A hydraulic cylinder in a riveting gun has its rod seal in an open seat, and something has to keep the seal there and give the piston a firm end stop.

The seat for your part is a 27 mm bore, 3 mm deep, in an aluminium head. Behind it a shoulder steps down to 24 mm, where the seal lies: 16 × 24 mm, lips facing you. Oil at up to 265 bar must reach those lips. A 16 mm hardened rod slides through.

The piston's flat front, about 20 mm across, comes home against your part after each rivet, with 270 N of spring behind it, and must stop flush with the mouth of the seat. That is some 20 to 40 blows a minute for years. The ring must stay put without screws. We need 600 a year.

Repeated blows on a narrow ring would mark aluminium, so this is 42CrMo4, turned.

The ring fills its seat: 3 mm thick, so the piston stops flush with the mouth. The outside is 27.06 mm, a press fit in the 27 mm bore, and a 0.5 mm chamfer leads it in. Once pressed against the shoulder it passes the piston's blows straight into the head.

The hole is 18 mm. That leaves a 1 mm gap round the rod, through which oil reaches the seal's lips, while the ring still covers the seal from 18 to 24 mm and keeps it in. It also leaves the piston a landing face from 18 to about 20 mm, some 66 mm². The springs' 270 N presses there with 4 MPa, so the blow matters more than the steady load.

The part in FreeCAD (millimetres):

```python
"""Seal ring. Z is the rod's axis: the mouth of the seat is at z = 7, its shoulder at z = 10."""

import FreeCAD as App
import Part
from FreeCAD import Vector

PULL_ROD = 16
BORE_END = 10
PISTON_FRONT = 7
SEAL_RING_D = 27

outer = (SEAL_RING_D + 0.06) / 2
inner = (PULL_ROD + 2) / 2
chamfer = 0.5

half_section = Part.Face(Part.makePolygon([
    Vector(inner, 0, PISTON_FRONT),
    Vector(outer, 0, PISTON_FRONT),
    Vector(outer, 0, BORE_END - chamfer),
    Vector(outer - chamfer, 0, BORE_END),
    Vector(inner, 0, BORE_END),
    Vector(inner, 0, PISTON_FRONT),
]))

result = half_section.revolve(Vector(0, 0, 0), Vector(0, 0, 1), 360)
Part.show(result)
```
